Design the fixed axle for an upright guide roller beside a roller table.

- It stands in a 25 mm hole in a 10 mm steel plate. The plate's underside is the datum.
- The roller is 44 mm across. With its two plain bushes it is 130 mm long, has a 25 mm bore and stands on the plate.
- The roller must turn freely, with about 0.5 mm of end play, and must lift off for new bushes.
- Beams slide past against the roller and stand higher than it, so nothing on top may reach outside its diameter.
- A beam that is pushed against the roller loads it sideways with up to 10 kN, 12 mm above the plate's top.
- Dust and mill scale; no regular greasing.
- 180 a year.

S355 bar is turned to 24.95 mm, which gives the bushes 0.05 mm of running play and also fits the plate's hole, where it is welded from below, as the roller stands on top. The post has play in the hole above that weld, so the lever reaches down to the plate's underside. With the load so low, bending still stays well below the steel's 355 MPa: 10 kN × 22 mm / 1,525 mm³ = 144 MPa.

The weld sets the size of the foot's chamfer. A 1 mm chamfer would have room for a weld only 1 mm deep, and each millimetre round it carries 220,000 N mm / (π × 12.5² mm²) = 448 N. That would be 448 MPa, where about 200 MPa is allowed. So the foot's chamfer is 5 mm, and is filled with weld flush with the plate's underside; the stress is then 90 MPa.

The length to the shoulder does the real work. Plate, roller and play add up to 10 + 130 + 0.5 = 140.5 mm, and the post steps down to an M12 thread exactly there. A washer then clamps on the shoulder and not on the roller, so the nut can be fully tightened and the end play stays.

The threaded end is 21 mm long, enough for a 3 mm washer and a lock nut. Against a plain shoulder, a cut M12 thread can take 5 mm to run out, and the nut could jam there before it clamps the washer. So the thread ends in a groove at the shoulder, 4 mm wide and 9.4 mm in diameter. A 37 mm washer covers the bush's bore and stays inside the 44 mm roller. Its 13 mm hole lets it sit 1.8 mm off centre over the groove, but it then reaches only 18.5 + 1.8 = 20.3 mm from the axis, where the roller reaches 22 mm.

The shoulder and the thread's end have 1 mm chamfers, so that bushes and nut start easily; the foot's larger one does the same for the post.

CAD program (OpenSCAD, mm):

```openscad
// Guide post.

$fn = 96;

LEAD_IN = 1; // chamfer on shaft ends and bores
GUIDE_L = 127;
GUIDE_POST = 25;
GUIDE_THREAD = 12;
GUIDE_THREAD_L = 21;
GUIDE_RELIEF_D = 9.4; // groove at the shoulder, where the thread runs out
GUIDE_RELIEF_L = 4;
GUIDE_PLAY = 0.05;
GUIDE_END_PLAY = 0.5;
BUSH_FLANGE_T = 1.5;
GUIDE_PLATE_T = 10;
GUIDE_WELD = 5; // chamfer on the foot, filled with weld flush with the plate's underside

GUIDE_SHOULDER = GUIDE_PLATE_T + GUIDE_L + 2 * BUSH_FLANGE_T + GUIDE_END_PLAY;
GUIDE_POST_PROFILE = [
    [GUIDE_POST - GUIDE_PLAY - 2 * GUIDE_WELD, 0],
    [GUIDE_POST - GUIDE_PLAY, GUIDE_WELD],
    each tip(GUIDE_POST - GUIDE_PLAY, GUIDE_SHOULDER),
    [GUIDE_RELIEF_D, GUIDE_SHOULDER],
    [GUIDE_RELIEF_D, GUIDE_SHOULDER + GUIDE_RELIEF_L],
    [GUIDE_THREAD, GUIDE_SHOULDER + GUIDE_RELIEF_L],
    each tip(GUIDE_THREAD, GUIDE_SHOULDER + GUIDE_THREAD_L)
];

// A chamfered shaft end at z, as [diameter, z] in the order of rising z.
function tip(d, z) = [[d, z - LEAD_IN], [d - 2 * LEAD_IN, z]];

// Revolves [diameter, z] points about z.
module turned(profile) {
    rotate_extrude()
        polygon([for (p = profile) [p[0] / 2, p[1]]]);
}

module solid_of(profile) {
    turned([[0, profile[0][1]], each profile, [0, profile[len(profile) - 1][1]]]);
}

solid_of(GUIDE_POST_PROFILE);
```
